Behind the 1,450 mm beam of a fast travelling bridge, a cable chain 50 mm wide and 30 mm high lies down and rolls up again as the carriage moves, and the cables that feed it lie in line with it; this part carries both. The beam's back is 60 mm high, with M4 threads 52 mm above its lower edge at -630, -330, +30, +330 and +630 mm from mid-length. The chain's fixed end takes two M4 screws 22 mm apart, centred 35 mm behind the beam and 13 mm right of mid-length. A drive passes 2.3 mm below the beam's lower edge, 27 to 118 mm right of mid-length, and its motor, further left, 14 mm below that edge, so the part can't hang lower than the beam; 120 a year.

The tray rides on a bridge that stops from full speed, so weight counts. In 2 mm aluminium 5052 it comes to about 1.1 kg; the same in steel would be about 3.2 kg.

It is a channel 1,440 mm long, nearly the whole beam: the chain lies in the left part and its cables in the right. The floor is 68 mm wide outside and leaves the chain at least 6 mm on each side. A 20 mm lip keeps the chain from sliding off backwards.

The other leg is 60 mm high, as tall as the beam, and reaches its threads. The underside of the floor is level with the beam's lower edge, so the drive still clears it. The chain's two screws, with lock nuts under the floor, end 7 mm lower, but pass 10 mm to the left of the drive and 7 mm above its motor. The five mounting holes are 5.5 mm for M4, to forgive errors over that length. Laser, press brake and black powder coat.

The model, in build123d:

```python
"""X chain tray, drawn where it sits in the machine: x to the right as seen from the front, y to the back, z up.
The beam's mid-length is at x = -35, its back at y = 620 and its lower edge at z = 920."""

from build123d import *

BACK = Vector(0, 1, 0)
UP = Vector(0, 0, 1)
BOTH = (-1, 1)
CUT = Mode.SUBTRACT
CLEAR = {3: 3.4, 4: 4.5, 5: 5.5, 6: 6.6}
STOUT = 2
PROFILE_W = 60
PROFILE_BOTTOM = -30
SADDLE_TOP = 34
GANTRY_X = -35
Y_AXIS_Z = 866
BEAM_Y = 590
RISER_T = 20
RISER_Z = Y_AXIS_Z + SADDLE_TOP
BEAM_Z = RISER_Z + RISER_T + PROFILE_W / 2
TRAY_L, TRAY_W, TRAY_LIP, TRAY_SCREWS, TRAY_ROW = 1440, 68, 20, [-630, -330, 30, 330, 630], 22
CHAIN_END = 34
CHAIN_HOLES = 22
X_CHAIN_Y = 655
X_FIXED = -56


def span(size, middle=0):
    return middle - size / 2, middle + size / 2


def rods(points, way, d, length, mode=Mode.ADD):
    with Locations(*[Plane(p, z_dir=way) for p in points]):
        Cylinder(d / 2, length, align=(Align.CENTER, Align.CENTER, Align.MIN), mode=mode)


def holes(points, way, d, depth):
    rods(points, way, d, depth, CUT)


def prism(sketch, ends, plane=Plane.XY, mode=Mode.ADD):
    extrude(plane.offset(min(ends)) * sketch, amount=abs(ends[1] - ends[0]), dir=plane.z_dir, mode=mode)


def folded(points, t):
    """Section of bent sheet. The points run along one face, the metal lies to their left, the inside radius is t."""
    points = [Vector(*p) for p in points]
    ways = [(b - a).normalized() for a, b in zip(points, points[1:])]
    lefts = [UP.cross(w) for w in ways]
    other = [p + (a + b) * (t / (1 + a.dot(b))) for p, a, b in zip(points, [lefts[0], *lefts], [*lefts, lefts[-1]])]
    with BuildSketch() as sketch:
        Polygon(*points, *reversed(other), align=None)
        for k in range(1, len(points) - 1):
            inner, outer = (other[k], points[k]) if ways[k - 1].cross(ways[k]).Z > 0 else (points[k], other[k])
            fillet(sketch.vertices().sort_by_distance(inner)[0], t)
            fillet(sketch.vertices().sort_by_distance(outer)[0], 2 * t)
    return sketch.sketch


y, z = BEAM_Y - PROFILE_BOTTOM, BEAM_Z - PROFILE_W / 2
with BuildPart() as part:
    prism(folded([(y, z + PROFILE_W), (y, z), (y + TRAY_W, z), (y + TRAY_W, z + TRAY_LIP)], STOUT), span(TRAY_L, GANTRY_X), Plane.YZ)
    holes([(GANTRY_X + x, y, BEAM_Z + TRAY_ROW) for x in TRAY_SCREWS], BACK, 5.5, STOUT)
    holes([(X_FIXED + CHAIN_END, X_CHAIN_Y + s * CHAIN_HOLES / 2, z) for s in BOTH], UP, CLEAR[4], STOUT)

result = part.part
```
